Cam and hub of a gear unit run up to 0.1 mm out of line. This part lies between them and passes the turning on without forcing them together. z = 0 is the cam's rear face, with the hub beyond.

The cam has one slot across it, 8 wide, 52 long and 3.3 deep. The hub's flange starts at z = 4.2; it is 46 across and 3.3 thick, with two 8 mm notches from radius 14.5 outward, square to the cam's slot. All slots have 0.8 lead-ins. The hub's 26 mm barrel passes through the middle.

Round the cam runs a ball bearing whose plastic cage can creep toward this part. The cage ends at z = −0.3, its inner edge 32.9 to 33.7 from the axis. It must be stopped within 2 mm.

Expect 5 Nm, 4,800 rpm and grease. Play per slot: 0.03 nominal. Yearly quantity 3,000.

Crossed tongues let the part slide one way in the cam and the other way in the hub, so an offset puts little more than friction on the gear. Each tongue is 3 high and runs from radius 17.5 to 23. At 5 Nm it carries 5/(2 × 0.02) = 125 N, or about 10 MPa on the flank below the lead-in.

The tongues slide at every turn, so the 42CrMo4 is hardened and their flanks are ground to 7.97. The wheel cannot reach the 0.5 root radius; the slots' 0.8 lead-ins clear it.

To make it, I turn a rim on each face and mill away all but the tongues. Both pairs then come from one turned blank.

A fin 68 across and 1.5 thick stands out from the 4 mm body. It overlaps the cage's inner edge by up to 1.1 and stops it after 1.55 mm. The 26.6 bore leaves 0.3 of float round the hub.

CAD program (FreeCAD, mm):

```python
"""Coupling slider. Oldham slider: tongues along x for the cam and along y for the hub. Its fin keeps the ball cage in."""

import FreeCAD as App
import Part
from FreeCAD import Vector

EDGE = 0.5  # radius at the foot of the tongues' flanks
SMALL_EDGE = 0.3
ROOT = 0.4  # radius at the foot of a shoulder
HUB_D = 26
FLOAT = 0.3  # of cam and slider on the hub
COUPLING_D, SLIDER_T, FIN_D, FIN_T = 46, 4, 68, 1.5
TONGUE_W, TONGUE_H, TONGUE_INNER_D, TONGUE_PLAY = 8, 3, 35, 0.03


def half_section(corners):
    """What a turned piece is revolved from. A corner is (diameter, z), or (diameter, z, "C" or "R", size) with a chamfer or a radius."""
    points = [Vector(c[0] / 2, 0, c[1]) for c in corners]
    ends = []  # where each corner's chamfer or radius starts and ends
    for i, (point, corner) in enumerate(zip(points, corners)):
        size = corner[3] if len(corner) == 4 else 0
        to_last = (points[i - 1] - point).normalize() * size
        to_next = (points[(i + 1) % len(points)] - point).normalize() * size
        ends.append((point + to_last, point + to_next))
    edges = []
    for i, (point, corner) in enumerate(zip(points, corners)):
        start, end = ends[i]
        edges.append(Part.LineSegment(ends[i - 1][1], start).toShape())
        if len(corner) == 4:
            kind, size = corner[2:]
            if kind == "C":
                edges.append(Part.LineSegment(start, end).toShape())
            else:
                center = start + end - point  # the corners are all square
                middle = center + (point - center).normalize() * size
                edges.append(Part.Arc(start, middle, end).toShape())
    return Part.Face(Part.Wire(edges))


bore, fin_z, top = HUB_D + 2 * FLOAT, (SLIDER_T - FIN_T) / 2, SLIDER_T + TONGUE_H
section = half_section([
    (bore, 0, "C", SMALL_EDGE), (TONGUE_INNER_D, 0, "R", ROOT), (TONGUE_INNER_D, -TONGUE_H), (COUPLING_D, -TONGUE_H, "C", SMALL_EDGE),
    (COUPLING_D, fin_z, "R", ROOT), (FIN_D, fin_z, "C", SMALL_EDGE), (FIN_D, fin_z + FIN_T, "C", SMALL_EDGE), (COUPLING_D, fin_z + FIN_T, "R", ROOT),
    (COUPLING_D, top, "C", SMALL_EDGE), (TONGUE_INNER_D, top), (TONGUE_INNER_D, SLIDER_T, "R", ROOT), (bore, SLIDER_T, "C", SMALL_EDGE)])
section.rotate(Vector(0, 0, 0), Vector(0, 0, 1), 45)  # keeps the seam clear of the tongues
slider = section.revolve(Vector(0, 0, 0), Vector(0, 0, 1), 360)

# each rim is cut away on both sides of its tongues
flank = (TONGUE_W - TONGUE_PLAY) / 2
side = Part.makeBox(FIN_D, COUPLING_D / 2, 2 * TONGUE_H, Vector(-FIN_D / 2, flank, -2 * TONGUE_H))
foot = [e for e in side.Edges if abs(e.CenterOfMass.y - flank) < 1e-6 and abs(e.CenterOfMass.z) < 1e-6]
side = side.makeFillet(EDGE, foot)
lower = [side, side.rotated(Vector(0, 0, 0), Vector(0, 0, 1), 180)]
upper = [s.rotated(Vector(0, 0, SLIDER_T / 2), Vector(1, 1, 0), 180) for s in lower]
slider = slider.cut(lower + upper).removeSplitter()

result = slider
Part.show(result)
```
